A window robot's 50 ml tank is turned every way as the robot moves, with its floor upright, yet a 2.5 mm wick at the outlet must always get water. The floor has a raised rim, 1.5 mm high, round a space of 76.6x21.6 mm with half-round ends; from the middle of that space the outlet, a 3.7 mm bore, lies 6.5 mm across and 23 mm toward one end, and the wick leans 0.6 mm to one side of it, at 30 degrees to the across direction. What is wanted is the piece that feeds the wick, in plain water, 50,000 times a year.

Wherever the water lies, some edge of the upright floor is under it. So I cover the whole floor with a wicking felt of polyester, which doesn't rot, and let it carry water from that edge to the outlet.

The mat is 1.5 mm thick, level with the rim, and takes little of the tank's room. It measures 76.8 x 21.8 mm, 0.2 mm more than the space inside the rim, and so stays in place by its own squeeze, without glue that would clog the fibres.

A slot of 5 x 2.3 mm lies over the outlet, at 30 degrees. Its width grips the 2.5 mm wick, which gives the contact that passes the water on. Its length allows for the wick's offset and leaves an opening beside it, through which free water can reach the bore. Outline and slot are die-cut from sheet.

The part in CadQuery (millimetres):

```python
"""Tank mat."""

import math
import cadquery as cq

END_Y = 73
PLAY = 0.2
TANK_AT = (16, -89)
TANK_L = 81
TANK_W = 26
TANK_WALL = 1.5
NOZZLE_ANGLE = -60
RISER_R = 45
WICK_D, MAT_T, RIM_W = 2.5, 1.5, 1.1
OUTLET_AT = (RISER_R * math.cos(math.radians(NOZZLE_ANGLE)), RISER_R * math.sin(math.radians(NOZZLE_ANGLE)) - END_Y)


def floor_plan(inset):
    """The tank's inside at its floor."""
    return cq.Workplane("XY").slot2D(TANK_L + 1 - 2 * (TANK_WALL + inset), TANK_W + 1 - 2 * (TANK_WALL + inset), 90)


# Lines the tank's floor, which stands upright on a window, so that it dips in the water whichever way the robot lies
mat = (
    floor_plan(RIM_W)
    .pushPoints([(OUTLET_AT[0] - TANK_AT[0], OUTLET_AT[1] - TANK_AT[1])])
    .slot2D(2 * WICK_D, WICK_D - PLAY, NOZZLE_ANGLE + 90)  # grips the wick
    .extrude(MAT_T)
)

result = mat
```
